To set a gripper's switching point, a fitter turns this screw and a small nut-like target moves along it. Distances are from the jaw's end face, along a blind 7.6 mm bore that is 42 mm deep.
- Target: M4 thread; it must travel 23.5 mm and may run out past the end face.
- A 2 mm pin crosses the bore 3.1 mm below its axis, centred at 33.5 mm. It goes in after the screw and must hold it in.
- A compression spring, 5 mm outside and 8.5 mm long when free, sits between the screw and the bore's floor. It should be about 6 mm long when fitted, and its friction has to keep the setting.
- Turned with a 2 mm hex key from the end face, out of the way of passing parts.
- 1,200 a year; light loads only.

The pin decides the shape. A 7.5 mm head lies behind it, and the spring presses the head's face on the pin, so friction holds the setting without a lock nut. At the pin the shank is necked to 3 mm over 2 mm of length. The pin's edge is 2.1 mm from the axis, so the M4 thread in front of the neck passes it too.

The head is 6.5 mm long, and 7.5 mm is free behind the pin, so it can be pushed in by 1 mm while the pin is driven. A pocket 5.4 mm wide and 5 mm deep holds the spring and leaves it 6 mm.

The shank is 33.5 mm long and ends 1 mm inside the jaw. Its tip has a broached 2 mm socket. The loads are small, so free-cutting steel will do, zinc plated. The slender shank is turned in short lengths from the tip, with the full bar behind each cut.

CAD program (CadQuery, mm):

```python
"""Cam screw. The face that bears on the pin is z = 0; the thread points to -z, and its tip has the hex socket."""

import math
import cadquery as cq

DRILL_POINT = 140
MOUTH = 0.3
EDGE = 0.3  # broken edges
KEYHOLE_D = 7.6
CAM_PLAY = 0.1
CAM_THREAD = 4
CAM_SCREW_LENGTH, CAM_SCREW_NECK, CAM_SCREW_RELIEF, CAM_SCREW_TIP = 33.5, 3, 2, 0.45
CAM_HEAD_LENGTH = 6.5
CAM_HEAD_FLOOR = 1.5
CAM_HEAD_BORE = 5.4
CAM_SOCKET_AF, CAM_SOCKET_PLAY, CAM_SOCKET_DEPTH, CAM_SOCKET_PILOT_DEPTH = 2, 0.05, 2.5, 3.5  # 2 mm hex key, ISO 2936


def point_length(d):
    """Height of a drill's point."""
    return d / 2 / math.tan(math.radians(DRILL_POINT / 2))


def drilled(d, depth, mouth):
    """A hole that ends in the drill's point."""
    return (
        cq.Workplane("XZ")
        .polyline([(0, 0), (d / 2 + mouth, 0), (d / 2, mouth), (d / 2, depth), (0, depth + point_length(d))])
        .close()
        .revolve(360, (0, 0), (0, 1))
    )


CAM_D = KEYHOLE_D - CAM_PLAY

head, thread, neck = CAM_D / 2, CAM_THREAD / 2, CAM_SCREW_NECK / 2

half = [
    (0, -CAM_SCREW_LENGTH),
    (thread - CAM_SCREW_TIP, -CAM_SCREW_LENGTH),
    (thread, CAM_SCREW_TIP - CAM_SCREW_LENGTH),
    (thread, -CAM_SCREW_RELIEF),
    (neck, -CAM_SCREW_RELIEF),
    (neck, 0),
    (head - EDGE, 0),
    (head, EDGE),
    (head, CAM_HEAD_LENGTH - EDGE),
    (head - EDGE, CAM_HEAD_LENGTH),
    (0, CAM_HEAD_LENGTH),
]

pilot = drilled(CAM_SOCKET_AF, CAM_SOCKET_PILOT_DEPTH, MOUTH).translate((0, 0, -CAM_SCREW_LENGTH))
socket = (
    cq.Workplane("XY", origin=(0, 0, -CAM_SCREW_LENGTH))
    .polygon(6, (CAM_SOCKET_AF + CAM_SOCKET_PLAY) / math.cos(math.radians(30)))
    .extrude(CAM_SOCKET_DEPTH)
)

screw = (
    cq.Workplane("XZ")
    .polyline(half)
    .close()
    .revolve(360, (0, 0), (0, 1))
    .faces(">Z")
    .workplane(origin=(0, 0, CAM_HEAD_LENGTH))
    .hole(CAM_HEAD_BORE, CAM_HEAD_LENGTH - CAM_HEAD_FLOOR)
    .cut(pilot)
    .cut(socket)
)

result = screw
```
